This piece passes spring force to the rear bearing of a spindle.

- Datum: the floor of the bearing's seat, z rearward. The seat is 26.01 mm in diameter, with a 16 mm hole in its floor.
- Springs: four nested wave washers, 25.6 outside and 21.4 inside, standing on the floor. They are 2.3 mm high as fitted and push with 160 N.
- Bearing: front face at z 4.3. The outer ring is flat from 20 to 26 mm diameter and slides in the seat; the inner ring, up to 15.3 mm, turns.
- Shaft: 14 mm, turning at 24,000 rpm.
- The nose points down, so the bearing's grease tends to run out forwards, through this piece.
- A hard pull on the cutter moves shaft and bearing forwards against the springs. Stop it well before 0.5 mm, where other parts would rub.
- 3,000 a year.

The piece is a 2 mm flange with a hub, and does three jobs.

The flange, 25.9 mm across, sits between washers and outer ring and slides in the seat. A recess in its rear face, 20.5 mm wide and 1 mm deep, keeps it off the turning inner ring.

The hub, 21.2 mm across, centres the washers. It is 2.1 mm long against their 2.3 mm, so it meets the seat's floor after 0.2 mm and stops a pulled shaft well short of 0.5 mm.

The bore is 14.4 mm. Its 0.2 mm gap round the shaft holds the grease back without rubbing.

It is turned from C45 steel, since a softer metal could be marked by the washers and the stop. Rim and hub are then ground parallel, because their lengths set the 0.2 mm of travel.

The model, in CadQuery:

```python
"""Spring spacer, z rearward from the hub's front face, which as fitted stands 0.2 mm to the rear of the seat's floor."""

import cadquery as cq

REAR_D = 26  # 7000C
WAVE_BORE = 21.4
WAVE_T = 0.3
WAVE_H = 1.4
WAVES = 4  # nested: 160 N keeps the two bearings at the spindle's nose seated against the cutter's pull
SPRING_H = WAVE_H + (WAVES - 1) * WAVE_T
TAIL_D = 14
GAP = 0.2
SPACER_D, SPACER_T, STOP_GAP = REAR_D - 0.1, 2, 0.2
SPACER_HUB, SPACER_HUB_L, GREASE_D, GREASE_L = WAVE_BORE - 0.2, SPRING_H - STOP_GAP, 20.5, 1

spacer = (
    cq.Workplane("XY")
    .circle(SPACER_HUB / 2)
    .extrude(SPACER_HUB_L)
    .edges("<Z")
    .chamfer(0.2)
    .faces(">Z")
    .workplane()
    .circle(SPACER_D / 2)
    .extrude(SPACER_T)
    .faces(">Z")
    .workplane()
    .hole(TAIL_D + 2 * GAP)
    .faces(">Z")
    .workplane()
    .circle(GREASE_D / 2)
    .cutBlind(-GREASE_L)
)

result = spacer
```
